- Dark, glowing bib under a toy robot's chin. It is also the front half of the neck's bearing; a rear half meets it at y 0.
- Datum: crotch centre on the body's seam; y back, z up.
- Chest opening: U-shaped, 39 wide, lowest point z 91.3, bottom corners of 17.5 radius, open at the top.
- The chest has a slot on each side, x 16.9 to 22.5, z 101.9 to 103.7, running forward to y −4; the rear half of the collar closes it from behind.
- Neck: 12.9 diameter on the z axis, turning 35° each way by hand. Its flange, 16.6 across, lies at z 102.05 to 103.55 and must not pull out. The head's underside is at z 106.3, with a sponge washer below it.
- Behind, a gearbox reaches up to z 95.4 and forward to y −11.9. Before it a speaker, with its face at y −20.6, reaches up to z 89.5.
- Carries one red 3 mm lamp with a 3.8 mm flange.
- Load: the robot lifted by its head, 4.4 N; falls of 850 mm.
- 100,000 a year.

The lamp has to show through a part that looks black when off, and the same part holds the head on. Smoked polycarbonate does both, and it is tough enough for falls. It is injection moulded with walls of 1.5 mm.

The top is a deck with half of a 13.1 mm bore, so the neck turns freely while its 16.6 mm flange catches 1.75 mm all round underneath. A tab on each side, 5.4 × 1.6 mm, lies in the chest's slot and is trapped when the body closes. No screw shows.

A rim stands 0.4 mm proud of the chest, which hides small steps between the two surfaces, and the bib lies back inside it. Below z 96.3 I cut away everything behind y −21.2, or the rim would meet the gearbox. The lamp sits in a 3.1 mm socket that points forward at the bib.

CAD program (CadQuery, mm):

```python
"""Collar front. Smoked bib inside a rim that stands just proud of the chest, with a socket for its lamp."""

import math
import cadquery as cq

WALL = 1.5
RIB = 1.2
DRAFT = 1.0  # degrees, on skins
RIB_DRAFT = 0.6  # degrees, on ribs, bosses and bores
PLAY = 0.25  # between mouldings that move
FIT = 0.1  # between mouldings that stand
FAR = 45.0  # takes a cut or a rib through any wall
NECK_D = 13.0
LED_D = 3.0
LED_FLANGE_H = 1.0
# Smooth bodies: rows (z, half width, front y, n)
CHEST = [(61, 31.6, -24.5, 2.8), (66, 36.3, -27, 2.7), (72, 40.4, -28.7, 2.7), (84, 43, -29.5, 2.7), (92, 42.2, -27.5, 2.7), (97, 40, -24.3, 2.6), (102.5, 34.5, -18.5, 2.5), (106.5, 27, -12, 2.4), (108.6, 17, -6.5, 2.3)]
SPEAKER_Y = -20.6
# Outlines: half width, foot, top, radius of the foot's corners
COLLAR = (19.5, 91.3, 118, 17.5)
COLLAR_DECK = 105.2
COLLAR_FOOT = 96.6
COLLAR_WELL = (17.7, 94.4, 120, 15.5)
COLLAR_BIB = [(90, 21, -25.3, 3.2), (96, 21, -23.5, 3), (101, 20.5, -19.8, 2.8), (COLLAR_DECK, 19.5, -12.5, 2.6)]
COLLAR_TAB = (17, 22.4, 102, 103.6)  # x0, x1, z0, z1
COLLAR_TAB_L = 4.0
COLLAR_LED = (0, -12.2, 99.3)


def lean(length, degrees=RIB_DRAFT):
    return abs(length) * math.tan(math.radians(degrees))


def running(steps):
    """The distance run at the start and after each step."""
    run = [0]
    for step in steps:
        run.append(run[-1] + step)
    return run


def step_at(run, s):
    """The index of the step that holds the distance s."""
    return min(sum(r <= s for r in run), len(run) - 1) - 1


def outline(corners, y, inset):
    """The wire of an outline at y, moved inward, its arcs on the same centres."""
    half, foot, top, r = corners
    half, foot, top, r = half - inset, foot + inset, top - inset, r - inset
    return (
        cq.Workplane("XZ", origin=(0, y, 0))
        .moveTo(-half, top)
        .lineTo(-half, foot + r)
        .tangentArcPoint((r, -r))
        .lineTo(half - r, foot)
        .tangentArcPoint((r, r))
        .lineTo(half, top)
        .close()
        .val()
    )


def prism(corners, y0, y1, inset=0.0, draft=RIB_DRAFT):
    """An outline extruded from y0 to y1, narrowing by the draft (a negative one widens)."""
    ends = [outline(corners, y0, inset), outline(corners, y1, inset + lean(y1 - y0, draft))]
    return cq.Workplane(obj=cq.Solid.makeLoft(ends, True))


def eased(rows, count):
    """Rows at even steps, on curves that pass through the given ones and never overshoot them."""
    steps = [math.hypot(b[0] - a[0], max(abs(q - p) for p, q in zip(a[1:3], b[1:3]))) for a, b in zip(rows, rows[1:])]
    rates = [[(q - p) / h for p, q in zip(a, b)] for a, b, h in zip(rows, rows[1:], steps)]
    slopes = [rates[0], *([2 * p * q / (p + q) if p * q > 0 else 0 for p, q in zip(a, b)] for a, b in zip(rates, rates[1:])), rates[-1]]
    run, out = running(steps), []
    for i in range(count):
        s = run[-1] * i / (count - 1)
        k = step_at(run, s)
        t, h = (s - run[k]) / steps[k], steps[k]
        out.append([
            (1 + 2 * t) * (1 - t) ** 2 * a + t * (1 - t) ** 2 * h * p + t * t * (3 - 2 * t) * b + t * t * (t - 1) * h * q
            for a, b, p, q in zip(rows[k], rows[k + 1], slopes[k], slopes[k + 1])
        ])
    return out


def inside(rows, inset, shut):
    """Rows (z, half width, height, n), a wall of inset further in; shut says which ends have a wall."""
    if not inset:
        return rows
    fine, sign = eased(rows, 240), math.copysign(1, inset)
    first, last = (rows[k][0] + way * (inset if wall else -abs(inset) / 3) for k, way, wall in zip((0, -1), (1, -1), shut))
    out = []
    for z in [first, *(r[0] for r in fine[::8] if first + 0.3 < r[0] < last - 0.3), last]:
        near = [(r, math.sqrt(max(inset ** 2 - (r[0] - z) ** 2, 0))) for r in fine if abs(r[0] - z) <= abs(inset) + 1e-6]
        sizes = [sign * min(sign * r[i] - reach for r, reach in near) for i in (1, 2)]
        out.append((z, *sizes, min(fine, key=lambda r: abs(r[0] - z))[3]))
    return out


def station(rows, z, mid):
    """Places a section: the end ones lean in, so that flat ends have draft too."""
    tilt = lean(1, DRAFT) * (rows[0][0] + rows[-1][0] - 2 * z) / (rows[-1][0] - rows[0][0])
    return lambda x, h: cq.Vector(x, mid - h, z + tilt * h)


def hull(rows, inset=0.0, shut=(True, True), mid=0.0, count=16):
    """The front half of a smooth body, lofted through its rows; n is 2 for an ellipse and 4 for a full section.
    With an inset it is the room inside, which runs a little past the parting."""
    rows = [(z, half, mid - y, n) for z, half, y, n in rows]
    rows, wires, past = eased(inside(rows, inset, shut), count), [], max(inset, 0) / 3
    for k, (z, half, h, n) in enumerate(rows):
        a, b = rows[max(k - 1, 0)], rows[min(k + 1, count - 1)]
        steep = min(math.hypot(1, max(abs(b[1] - a[1]), 0) / max(b[0] - a[0], 0.01)), 4)
        place, slope = station(rows, z, mid), lean(steep * (h + past), 1.5)
        turns = [(math.cos(t * math.pi / 200), math.sin(t * math.pi / 200) ** (2 / n) if 0 < t < 200 else 0) for t in range(201)]
        fine = [place((half - slope * rise) * math.copysign(abs(c) ** (2 / n), c), (h + past) * rise - past) for c, rise in turns]
        run = running((q - p).Length for p, q in zip(fine, fine[1:]))
        points = [fine[0]]
        for j in range(1, 12):
            s = run[-1] * j / 12
            i = step_at(run, s)
            points.append(fine[i] + (fine[i + 1] - fine[i]) * ((s - run[i]) / (run[i + 1] - run[i])))
        points.append(fine[-1])
        ways = [(place(-slope, way * (h + past)) - place(0, 0)).normalized() * (run[-1] / 12) for way in (1, -1)]
        curve = cq.Edge.makeSpline(points, tangents=ways, parameters=list(range(13)), scale=False)
        wires.append(cq.Wire.assembleEdges([curve, cq.Edge.makeLine(fine[-1], fine[0])]))
    return cq.Workplane(obj=cq.Solid.makeLoft(wires))


def led_socket(at, root):
    """A drafted tube, its size given at the tip."""
    tip = at[1] - LED_FLANGE_H
    outer, bore = LED_D / 2 + RIB, (LED_D + 1.2 * FIT) / 2
    grown = lean(root - tip)
    return (
        cq.Workplane("XY", origin=(at[0], 0, at[2]))
        .polyline([(bore, tip), (outer, tip), (outer + grown, root), (bore - grown, root)])
        .close()
        .revolve(360, (0, 0, 0), (0, 1, 0))
    )


def collar_tabs():
    x0, x1, z0, z1 = COLLAR_TAB
    x, z = (x0 + x1) / 2, (z0 + z1) / 2
    return (
        cq.Workplane("XZ")
        .pushPoints([(-x, z), (x, z)])
        .rect(x1 - x0, z1 - z0)
        .extrude(COLLAR_TAB_L, taper=DRAFT)
    )


def collar_room():
    return hull(COLLAR_BIB, WALL, (False, True), count=8).intersect(prism(COLLAR, 2, -FAR, PLAY + WALL))


# The neck's bearing, and the way over the gearbox and the speaker
neck = cq.Workplane("XY", origin=(0, 0, COLLAR_DECK - 3)).circle((NECK_D + FIT) / 2).extrude(100)
way_y, way_top = SPEAKER_Y - 0.6, COLLAR_FOOT - 0.3
way = (
    cq.Workplane("YZ")
    .polyline([(way_y, 0), (2, 0), (2, way_top + lean(2 - way_y)), (way_y, way_top)])
    .close()
    .extrude(30, both=True)
)

collar = (
    hull(CHEST, -0.4, count=20)
    .intersect(prism(COLLAR, 1, -FAR, PLAY / 2))
    .cut(prism(COLLAR_WELL, 1, -FAR, draft=-RIB_DRAFT).cut(hull(COLLAR_BIB, mid=0.3, count=8)))
    .union(collar_tabs())
    .cut(collar_room().cut(led_socket(COLLAR_LED, -FAR)))
    .cut(neck)
    .cut(way)
)

result = collar
```
